After a servo motor's stator is wound, each slot still has an open mouth and two bare-sided coils of different phases facing each other. This part closes the one and separates the other. Measured from the shaft axis along the centre line of the nearer tooth, the slot lining's inner edges lie at 26.47 mm beside a 2.4 mm mouth. Along the slot's middle, the lined floor lies at 36.9 and the walls of the coil formers, past both ends of the slot, at 36.85. The coils leave a gap of 2.1 mm along the slot's middle, and their innermost wires start at 27.9 along their own tooth's centre line. Tooth centres are 15° to either side. The slot is 58.8 mm long, its lining stands 3 mm proud at each end, and the part goes in endwise. The voltage between phases comes from a 680 V link, at up to 140 °C. Yearly need: 120,000.

One T-shaped strip does both jobs, where a flat wedge would need a separate phase barrier. The section is constant, so it is cut to length from a glass-filled PPS profile, stiff enough to be pushed in from the end and sound at 140 °C.

The cap is 0.8 mm thick and bent like a shallow roof, each half square to its own tooth. Along that tooth's centre line it lies at 26.49 mm, just behind the lining's edges. It overlaps both of them, so no wire can find the mouth. It ends at 27.3 mm, clear of the first wires.

The web is also 0.8 mm thick, which fits the 2.1 mm gap with room for coils that bulge a little. It reaches out to 36.75 mm, 0.1 mm short of the formers' walls and 0.15 mm short of the lined floor. At 70.8 mm long the strip stands 6 mm proud at each end, 3 mm past the lining, so the phases stay parted where the end turns begin.

CAD program (CadQuery, mm):

```python
"""Slot wedge. Pushed in after winding, it shuts the slot."""

import math
import cadquery as cq

STACK = 64
END_PLATE = 2.6  # one at each end of the stack, faced after welding so that the stack is 64 within 0.05
ACTIVE = STACK - 2 * END_PLATE
TEETH = 12
SLOT_IN = 26.2
SLOT_OUT = 37.1
LINER = 0.25
LINER_PLAY = 0.02
WEDGE, WEDGE_EDGE, WEDGE_PROUD = 0.8, 4.45, 6  # its cap reaches to WEDGE_EDGE from the middle of both teeth
FORMER_PLAY = 0.1


def polar(r, angle):
    return r * math.cos(math.radians(angle)), r * math.sin(math.radians(angle))


def turned(point, angle):
    """A point (x, y) turned about the z axis."""
    c, s = polar(1, angle)
    return point[0] * c - point[1] * s, point[0] * s + point[1] * c


def mirrored(corners):
    """Corners mirrored in the x axis, in the order in which an outline comes back through them."""
    return [(x, -y) for x, y in reversed(corners)]


def wedge_corners():
    """A T about the x axis: its cap overlaps both ends of the liner, and its web parts the two phases in the slot."""
    half, under = 180 / TEETH, SLOT_IN + LINER + 2 * LINER_PLAY
    c, s = polar(1, half)
    side = [
        turned((under, WEDGE_EDGE), -half),
        turned((under + WEDGE, WEDGE_EDGE), -half),
        ((under + WEDGE - s * WEDGE / 2) / c, -WEDGE / 2),
        (SLOT_OUT - LINER - FORMER_PLAY, -WEDGE / 2),
    ]
    return [(under / c, 0), *side, *mirrored(side)]


wedge = (
    cq.Workplane("XY")
    .workplane(offset=-WEDGE_PROUD)
    .polyline(wedge_corners())
    .close()
    .extrude(ACTIVE + 2 * WEDGE_PROUD)
)

result = wedge
```
